A flap closes the emptying port of a dirt container; this shaft turns it through 90°. Measure from the middle between the container's sides, whose inner faces are at ±164 mm.

- Left: a gearmotor sits on the outside of the 2 mm sheet. Its 6 mm shaft, with a flat, reaches 14 mm inward through a 15 mm hole, and carries that end.
- Right: a plain polymer bush, bore 8 mm, from −163 to −168.5 mm.
- Flap: 136 mm wide, 3 mm thick, with M3 threads in the middle and 54 mm to each side. It lies flat, 5 mm from the axis.
- Torque: 2 N·m, 3 at peak.
- Sand and dry dust. Fifty a year.

The shaft lives in dirt and runs in a dry bush, so it is free-cutting stainless steel 303, turned and then milled.

A 14 mm bar suits the left end. Bored 6.05 mm for the motor's shaft, it leaves a wall of 4 mm, which holds an M4 set screw that bears on the motor's flat. The bar still turns freely in the 15 mm hole.

On the right a 7.94 mm journal, 8 mm long, runs through the bush. Its shoulder stops 0.3 mm short of the bush's flange, so the shaft is located endwise and doesn't bind.

Two milled flats, 10 mm apart and 138 mm long, give the flap its seat 5 mm from the axis. Three 3.4 mm holes pass right through, so the screws enter from the far flat and pull the flap against the near one. The flats carry the torque.

CAD program (build123d, mm):

```python
"""Flap shaft."""

from build123d import *

HOPPER_Y = 164
FLAP_SHAFT_D = 14
FLAP_FLAT = 5
FLAP_W = 136
FLAP_SCREW_PITCH = 54
CLEAR = {3: 3.4, 4: 4.5, 5: 5.5, 6: 6.6, 8: 9}  # ISO 273 medium
TOP = (Align.CENTER, Align.CENTER, Align.MAX)


def at(plane, points):
    return [Location(plane) * Pos(*p) if isinstance(plane, Plane) else plane * Pos(*p) for p in points]


FLAP_SET_Y = HOPPER_Y - 8


def outline(corners, bulge=None, grow=0):
    """A closed outline through corners (u, v, fillet); bulge gives the radius of the sides that are arcs."""
    with BuildSketch() as sketch:
        with BuildLine():
            for k, (a, b) in enumerate(zip(corners, [*corners[1:], corners[0]])):
                RadiusArc(a[:2], b[:2], bulge[k]) if k in (bulge or {}) else Line(a[:2], b[:2])
        make_face()
        for u, v, radius in corners:
            if radius:
                fillet(sketch.vertices().sort_by_distance((u, v, 0))[0], radius)
        if grow:
            offset(amount=grow, kind=Kind.INTERSECTION)
    face = sketch.sketch.face()
    return face if face.normal_at().Z > 0 else -face


def drilled(places, d, depth):
    with Locations(*places):
        Hole(d / 2, depth)


def blind(places, d, depth):
    with Locations(*places):
        Cylinder(d / 2, depth, align=TOP, mode=Mode.SUBTRACT)


def turned(profile, mode=Mode.ADD):
    """Revolves a half section (radius, z) about z."""
    revolve(Plane.XZ * outline([(r, z, 0) for r, z in profile]), Axis.Z, mode=mode)


def rod_profile(d, low, high):
    return [(0, low), (d / 2 - 0.5, low), (d / 2, low + 0.5), (d / 2, high - 0.5), (d / 2 - 0.5, high), (0, high)]


FLAP_ENDS, FLAP_JOURNAL_D, FLAP_JOURNAL_L, FLAP_BORE = (1.3 - HOPPER_Y, HOPPER_Y + 1.5), 8, 8, (6.05, 15)


def flap_shaft_profile():
    (low, high), r, journal = FLAP_ENDS, FLAP_SHAFT_D / 2, FLAP_JOURNAL_D / 2 - 0.03
    return [*rod_profile(2 * journal, low - FLAP_JOURNAL_L, low)[:3], (journal, low), (r, low), *rod_profile(2 * r, low, high)[3:]]


r = FLAP_SHAFT_D / 2
with BuildPart() as part:
    turned(flap_shaft_profile())
    blind([Pos(0, 0, FLAP_ENDS[1])], *FLAP_BORE)
    with Locations((FLAP_FLAT + 2, 0), (-FLAP_FLAT - 2, 0)):
        Box(4, 20, FLAP_W + 2, mode=Mode.SUBTRACT)
    drilled(at(Plane.YZ, [(0, k * FLAP_SCREW_PITCH) for k in (-1, 0, 1)]), CLEAR[3], FLAP_SHAFT_D)
    blind(at(Plane.XZ.offset(r), [(0, FLAP_SET_Y)]), 4, r)

result = part.part
```
